- End fitting that hangs a cabinet's lower front rail on the posts beside it.
- Datum: the rail's centre line. The rail is 20 mm square tube with 1.5 mm corners, and its open end must be closed.
- One M6 bolt, level and parallel to the rail, holds the lug to the post 25 mm below the datum. Frames can be 0.8 mm out of line.
- The front of the rail is flush with the post's front, and nothing may stand out there.
- A closing door can push the rail backward with 50 N at this end, 26 mm above the datum.
- Hands and feet pass close by, and rain reaches it.
- 40,000 a year, four to a cabinet.

A flat lug does both jobs: its upper part caps the tube and its lower part takes the bolt. It is S235 strip 2.5 mm thick, 20 mm wide and 45 mm long. At 40,000 a year it pays to pierce and blank it in a press tool. It is then tumbled, welded to the rail and powder coated.

The top corners have the tube's 1.5 mm radius, so the lug follows its outline. The lower end is a full 10 mm radius with no corner to catch a hand or foot.

An 8 mm hole gives the M6 bolt about 0.9 mm of float after coating and leaves 6 mm of metal at each side, easy to pierce. The push acts 51 mm above the bolt: 50 x 51 = 2.6 N·m, or about 16 MPa across the hole. Only friction keeps the lug from turning about its one bolt, so the bolt is tightened to 6 N·m. It then clamps with about 6 / (0.2 x 0.006) = 5000 N, and at a friction of 0.15 and a mean radius of 5 mm one face alone holds 5000 x 0.15 x 5 = 3.8 N·m.

The model, in CadQuery:

```python
"""Rail lug. The origin is the middle of the bolt hole; +X points up, and the rail's centre line crosses at x = 25."""

import cadquery as cq

BIG = 20
CORNER = 1.5
STRIP = 2.5  # thickness
BOLT_HOLE = 8
LUG_DROP = 25  # bolt below the middle of a front rail
w = BIG
reach = LUG_DROP + BIG / 2
hole = BOLT_HOLE

blank = (
    cq.Workplane("XY")
    .moveTo(0, -w / 2)
    .lineTo(reach, -w / 2)
    .lineTo(reach, w / 2)
    .lineTo(0, w / 2)
    .threePointArc((-w / 2, 0), (0, -w / 2))
    .close()
    .extrude(STRIP)
    .edges("|Z and >X")
    .fillet(CORNER)
    .faces(">Z")
    .workplane(origin=(0, 0, 0))
    .hole(hole)
)

result = blank
```
